First reduction in the gearbox that turns a robot vacuum's main brush. Heights are measured from the outer back of the gear case.

- Input: an acetal motor pinion with 12 teeth, module 0.6, profile shift +0.3, at 16.8 mm from this part's axis; teeth from 2.2 to 5.8 mm.
- Output: an acetal idler with 26 teeth, module 0.8, shift −0.3, at 15.2 mm; teeth from 5.9 to 10.4 mm.
- It turns on a fixed 2 mm steel pin, between shoulders at 1.8 and 10.6 mm.
- The motor makes 9,500 rpm unloaded and 45 mN m when hair stalls it.
- Greased for life, and quiet.
- 100,000 a year.

The two centre distances leave no choice of teeth: 44 of module 0.6 to meet the motor, and 12 of module 0.8 to drive the idler. I mould both in one piece, so there is no joint to slip.

Both neighbours are acetal, so this gear is PA6. Unlike plastics wear less on each other and squeal less.

When the motor stalls, the wheel carries 45 × 44 / 12 = 165 mN m. The small pinion passes that on with 34 N at its teeth, about 32 MPa over the 4.5 mm they share with the idler. The pinion has a shift of +0.3, which thickens its roots; the wheel has −0.3 to match the motor's pinion.

The wheel spans 2.0 to 5.5 mm and so stays 0.4 mm clear of the idler. A recess in its free face, half its width deep, evens out the walls and keeps the moulding round. The bore is 2.1 mm, for a running fit on the pin.

The model, in CadQuery:

```python
"""Roller first gear."""

from math import acos, cos, degrees, pi, radians, sin, tan
import cadquery as cq


def step(point, length, angle):
    """The place that lies a length from a point, at an angle from the first axis."""
    return (point[0] + length * cos(radians(angle)), point[1] + length * sin(radians(angle)))


ROOT = 0.5
CASE_H = 13.6
SHIFT, BACKLASH = 0.3, 0.12
PIN_D = 2
ROLLER_STAGES = [(0.6, 12, 44), (0.8, 12, 26), (0.8, 26, 21)]


def teeth(module, count, shift, z0, z1):
    """An involute gear from z0 to z1, 20 degrees, with a tooth on the x axis."""
    pitch, pressure = module * count / 2, radians(20)
    base, tip, root = pitch * cos(pressure), pitch + module * (0.95 + shift), pitch - module * (1.25 - shift)
    involute = lambda r: tan(acos(min(base / r, 1))) - acos(min(base / r, 1))
    half = lambda r: degrees((pi / 2 + 2 * shift * tan(pressure) - BACKLASH) / count + involute(pitch) - involute(r))
    at = lambda r, side, turn: step((0, 0), r, turn * 360 / count + side * half(r))
    low = max(base, root) if base - root > 0.05 else root

    outline = cq.Workplane("XY", origin=(0, 0, z0)).moveTo(*at(root, -1, 0))
    for k in range(count):
        if k:
            outline = outline.lineTo(*at(root, -1, k))
        if low > root:
            outline = outline.lineTo(*at(low, -1, k))
        outline = (
            outline.threePointArc(at((low + tip) / 2, -1, k), at(tip, -1, k))
            .lineTo(*at(tip, 1, k))
            .threePointArc(at((low + tip) / 2, 1, k), at(low, 1, k))
        )
        if low > root:
            outline = outline.lineTo(*at(root, 1, k))
    return outline.close().extrude(z1 - z0)


def web(module, count, hub_d, z0, z1):
    """The recess that keeps a moulded wheel's walls even."""
    rim = module * (count / 2 - 1.55) - 1.6
    return (
        cq.Workplane("XZ")
        .polyline([(hub_d / 2, z0), (rim, z0), (rim - 0.3, z1), (hub_d / 2 + 0.3, z1)])
        .close()
        .revolve(360, (0, 0, 0), (0, 1, 0))
        .faces(">Z")
        .edges()
        .fillet(ROOT)
    )


ROLLER_SPANS = ((2.0, 5.5), (5.9, 10.4))  # the two layers of gears
wheel = ROLLER_STAGES[0][::2]
pinion = ROLLER_STAGES[1][:2]
wheel_span = ROLLER_SPANS[0]
pinion_span = (ROLLER_SPANS[0][1], ROLLER_SPANS[1][1])

free, joined = wheel_span
gear = (
    teeth(*wheel, -SHIFT, *wheel_span)
    .union(teeth(*pinion, SHIFT, *pinion_span))
    .cut(web(*wheel, 5, free, (free + joined) / 2))
    .cut(cq.Workplane("XY").circle((PIN_D + 0.1) / 2).extrude(CASE_H))
)

result = gear
```
